Used tape has to make a U-turn on the moving slider of a hand-held cleaner. Please design the roller for it.

Datum: the axis of its pin, z 0 at the middle of the tape. The pin is part of the slider: 2 mm across at the deck, z 2.5, narrowing 0.6° a side down to z −3.3. Below it is the tray's floor, z −3.6, over which the slider travels 10 mm. Nothing else will hold the roller on the pin.

The tape is 4.4 mm wide and 0.1 mm thick. The middle of its thickness arrives 2.25 mm to one side of the axis and leaves 2.25 mm to the other, with a pull of about 1 N. It must not climb off. Running is dry, a few hundred short turns in all, and we need 200,000 a year.

The tape's two runs pull the same way, so the pin carries about 2 N. A few hundred short turns under 2 N wear nothing, so ordinary ABS will do, injection moulded.

The tape's two runs set the radius: 2.25 less half the tape's thickness is 2.2 mm. The roller fills the height between floor and deck with 0.15 mm at each end, so the floor itself keeps it on the pin.

Only the lower end has a flange, 0.5 mm proud, with its edge 0.15 mm below the tape's. The deck serves as the upper one. With a single flange the mould needs no slide, and the gate can sit on the flange's rim, clear of the tape.

The bore is 2.2 mm, 0.1 mm a side over the pin, and narrows downward with the pin's draft. A 0.3 mm chamfer at its top clears the corner between pin and deck.

CAD program (CadQuery, mm):

```python
"""Roller. Turns the used tape back on the slider; its flange and the slider's deck keep the tape on it."""

import cadquery as cq

PLAY = 0.15
SNUG = 0.1
FLOOR = -3.6
FLANGE_Z = (-3.45, -2.35)
DECK = (2.5, 3.8)
ROLLER_R = 2.2
ROLLER_PIN = 2

bore, foot, top = ROLLER_PIN / 2 + SNUG, FLOOR + PLAY, DECK[0] - PLAY
roller = (
    cq.Workplane("XZ")
    .polyline([
        (bore - 0.06, foot), (ROLLER_R + 0.5, foot), (ROLLER_R + 0.5, FLANGE_Z[1] - 0.1), (ROLLER_R, FLANGE_Z[1]),
        (ROLLER_R - 0.05, top), (bore + 0.3, top), (bore, top - 0.3),
    ])
    .close()
    .revolve(360, (0, 0, 0), (0, 1, 0))
)

result = roller
```
